A water pipe runs under a stainless machine frame and has to hang from it at two places, 1,000 mm apart. The pipe is stainless, 22 mm outside, and is pushed in lengthwise from one end. Taking its axis as the datum, the flat underside of a 50 mm square stainless tube crosses 100 mm above it, at right angles to the pipe. With its water and the valves on its overhanging end, the pipe puts no more than 50 N on one hanger. The place is hosed down daily with fresh water. We need 40 hangers a year.

The hanger only has to hold a pipe 100 mm under a tube, so a flat plate square to the pipe does it. I cut it by laser from 4 mm stainless 304, which welds to both neighbours and needs no fold or tool.

The plate is 32 mm wide. Its top edge is straight and lies along the middle of the tube's underside, where it gives a 32 mm weld on each face. The hole is 22.4 mm, so the pipe slides through with 0.4 mm of play and can then be welded. That leaves 4.8 mm of metal at each side and 8.8 mm below. At the hole 50 N spread over 2 × 4.8 × 4 = 38 mm² is 1.3 MPa, so handling and welding set the size, not the load. The two lower corners are rounded to 12 mm, since hands pass there in cleaning.

The part in CadQuery (millimetres):

```python
"""Pipe hanger, drawn lying flat: the pipe's axis is z, and y points up to the tube."""

import cadquery as cq

TUBE = 50
TOP_Z = 840
PIPE_D = 22
PIPE_Z = 690

hanger = (
    cq.Workplane("XY")
    .polyline([(-16, -20), (16, -20), (16, TOP_Z - TUBE - PIPE_Z), (-16, TOP_Z - TUBE - PIPE_Z)])
    .close()
    .moveTo(0, 0)
    .circle((PIPE_D + 0.4) / 2)
    .extrude(4)
    .faces("<Y")
    .edges("|Z")
    .fillet(12)
)

result = hanger
```
